Under the deck of a filling machine, leads and air hoses must be carried clear of a moving drive. Four identical carriers do this, so 160 are needed a year.

- Each hangs from two rigid hangers that end 100 mm below the deck, with M6 threads facing down.
- The hangers stand on two corners of a 300 x 88 mm rectangle centred on the carrier. At three places these are diagonal corners; at the fourth, both are on one long side.
- It supports roughly half a metre of each run: leads and hoses of 3 to 8 mm, about 1 kg in all.
- Leads must be tied down at short intervals, and added or removed later from above.
- Dry cabinet air, with some vibration from the deck.

One shape has to suit every hanging position, so all four corners of the 300 x 88 mm rectangle get a 6.6 mm hole and each place uses two.

The tray is 1.5 mm stainless 304, laser cut and folded, 480 x 110 mm. Its long edges are folded 12 mm down. That leaves the upper face flat, so leads can be laid on from either long side over a rounded fold. The folds raise the section's second moment from about 31 to 1,270 mm⁴, some forty times, for bending along its length.

Two rows of eight slots, 30 x 5 mm at 60 mm pitch, take cable ties wherever a lead needs one. The ends stay open and unfolded, so leads run straight off them. There they cross the sheet's cut edge, which, if left square, could wear through a lead's insulation as the deck shakes. So the edges of both ends and of all slots are rounded to 0.5 mm on both faces, before the tray is folded.

The model, in CadQuery:

```python
"""Cable tray, drawn upside down: the leads lie on the face at z = 0, tied through its slots, and the folds, which rise here, point down in use."""

import cadquery as cq

CLEAR = {3: 3.4, 4: 4.5, 5: 5.5, 6: 6.6, 8: 9, 10: 11}
TRAY = (480, 110, 12)
TRAY_T = 1.5
TRAY_SLOT = (30, 5)
TRAY_PITCH = 60
TRAY_HOLES = (300, 88)
EDGE_R = 0.5  # on the cut edges that leads and ties touch; rounded before folding


def corners(w, h, centre=(0, 0)):
    return [(centre[0] + i * w / 2, centre[1] + j * h / 2) for i in (-1, 1) for j in (-1, 1)]


STAND = (True, True, False)


def trough(length, w, h, z0, r):
    """A block that stands on z0, with its long lower edges rounded."""
    return (
        cq.Workplane("XY", origin=(0, 0, z0))
        .box(length, w, h, centered=STAND)
        .edges("|X and <Z")
        .fillet(r)
    )


(length, w, side), t = TRAY, TRAY_T
channel = (
    trough(length, w, side, 0, 2 * t)
    .cut(trough(length, w - 2 * t, side - t, t, t))
    .rarray(TRAY_PITCH, w / 2, length // TRAY_PITCH, 2)
    .slot2D(*TRAY_SLOT)
    .cutBlind(t)
)

ends = channel.faces("<X or >X").edges().vals()
slots = [
    edge
    for face in channel.faces("|Z").vals()
    for wire in face.innerWires()
    for edge in wire.Edges()
]  # the screw holes aren't there yet
channel = channel.newObject(ends + slots).fillet(EDGE_R)

result = channel.pushPoints(corners(*TRAY_HOLES)).circle(CLEAR[6] / 2).cutBlind(t)
```
